Two gearmotors hang on each side of a robot's equipment box, with their wheels outside. This wall holds them. Sizes are from the middle of its bottom edge.

- It stands on a clear acrylic floor plate 188 long and carries a lid 51 above it. The end walls butt against its inner face.
- The motor shafts are at ±67.5 along the wall and 21 up.
- Each gearbox seats on the inner face. It has a boss, 12 in diameter and 6 long, round the shaft.
- Its six M3 threads lie on a 31 circle centred 7 above the shaft, one of them straight up. They take 3 mm of screw at most.
- A turning hub, 18 in diameter, starts 7 outboard of the gearbox's face.
- Each wheel brings 17 N down, 41.5 outboard of the gearbox's face, 14 N sideways at the ground, 63 below the shaft, and 1.2 N m at stall.
- Two are needed, for one robot; the works must stay visible.

Clear acrylic, 5 mm thick, cements to the rest of the box and keeps the motors in view. The plate is 188 x 51. I mill it, since its edges are cemented, and all the motor holes come from the same set-up, so the axles keep their spacing and height.

The gearbox boss locates in a 12.1 hole and bears the wheel's load on the full thickness of the wall. Three of the six threads are enough for clamping, through 3.4 mm holes. An M3 x 8 screw with a 0.8 washer enters the gearbox by 8 - 0.8 - 5 = 2.2 mm, inside the 3 allowed.

Acrylic dislikes point loads, so the washers are 9 mm wide. Tightened to 0.3 N m, a screw pulls about 500 N, which is 9 MPa under the washer. The washer's face stays 1.2 mm short of the hub. Above the top screw hole, 5.8 mm of wall is left.

CAD program (CadQuery, mm):

```python
"""Side wall."""

import math
import cadquery as cq

SHEET = 5
BOX_L = 188
BOX_H = 56
CLEARANCE = 37
FLOOR_TOP = CLEARANCE + SHEET
WALL_H = BOX_H - SHEET
M3_CLEAR = 3.4
TYRE_D = 126
WHEELBASE = 135
AXLE_Z = TYRE_D / 2
SHAFT_OFF = 7
BOSS_HOLE = 12.1
MOTOR_RING = 31
GEARBOX_HOLES = [(MOTOR_RING / 2 * math.cos(math.radians(a)), SHAFT_OFF + MOTOR_RING / 2 * math.sin(math.radians(a))) for a in range(90, 450, 60)]
MOTOR_SCREWS = GEARBOX_HOLES[::2]  # they may enter 3 deep
WALL_AXLE = AXLE_Z - FLOOR_TOP
SIDE_BOSS_HOLES = [(end * WHEELBASE / 2, WALL_AXLE) for end in (-1, 1)]
SIDE_SCREW_HOLES = [(x + dx, y + dy) for x, y in SIDE_BOSS_HOLES for dx, dy in MOTOR_SCREWS]

result = (
    cq.Workplane("XY")
    .rect(BOX_L, WALL_H)
    .extrude(SHEET)
    .translate((0, WALL_H / 2, 0))
    .faces(">Z")
    .workplane(origin=(0, 0, SHEET))
    .pushPoints(SIDE_BOSS_HOLES)
    .hole(BOSS_HOLE)
    .faces(">Z")
    .workplane(origin=(0, 0, SHEET))
    .pushPoints(SIDE_SCREW_HOLES)
    .hole(M3_CLEAR)
)
```
